We need a carrier for the power and data connector under a robot's foot; 1,500 a year. Take the foot's centre as datum.

The connector is a round M23 panel type, mounted from behind. Its thread is 25 mm across and 6 mm long, its collar behind the panel 30 mm across, and its nut 3.5 mm high. It sits in the centre.

The foot offers a flat ring, open inside 70 mm, at the bottom of a round recess 91 mm wide. Three M3 threads, 7 mm deep, lie on an 81 mm circle, 120° apart; M3 x 8 screws are in stock for them. The carrier also closes the foot from below. It sees the hand force of plugging and unplugging, indoors and dry.

The connector's thread decides the thickness: 6 mm less a 3.5 mm nut leaves 2.5 mm at most. I take 2 mm sheet. It also suits the M3 x 8 screws, which then reach 6 mm into threads 7 mm deep.

A flat disc does the job, so it is laser cut with no second operation but tumbling. Aluminium 5052 needs no paint in a dry place.

The disc is 90 mm across, which leaves 0.5 mm all round in the recess. The middle hole is 25.2 mm, close on the thread, so that the collar bears on nearly its full width. The three screw holes are 3.4 mm; they place the disc, and the recess needn't.

The part in CadQuery (millimetres):

```python
"""Socket plate."""

import cadquery as cq

SOCKET_PLATE = 90
SOCKET_SHEET = 2
SOCKET_CIRCLE = 81
SOCKET_THREAD = 25


def clearance(screw):
    return {2.5: 2.9, 3: 3.4, 4: 4.5, 5: 5.5, 6: 6.6, 8: 9}[screw]


plate = (
    cq.Workplane("XY")
    .circle(SOCKET_PLATE / 2)
    .circle(SOCKET_THREAD / 2 + 0.1)
    .polarArray(SOCKET_CIRCLE / 2, 60, 360, 3)
    .circle(clearance(3) / 2)
    .extrude(SOCKET_SHEET)
)

result = plate
```
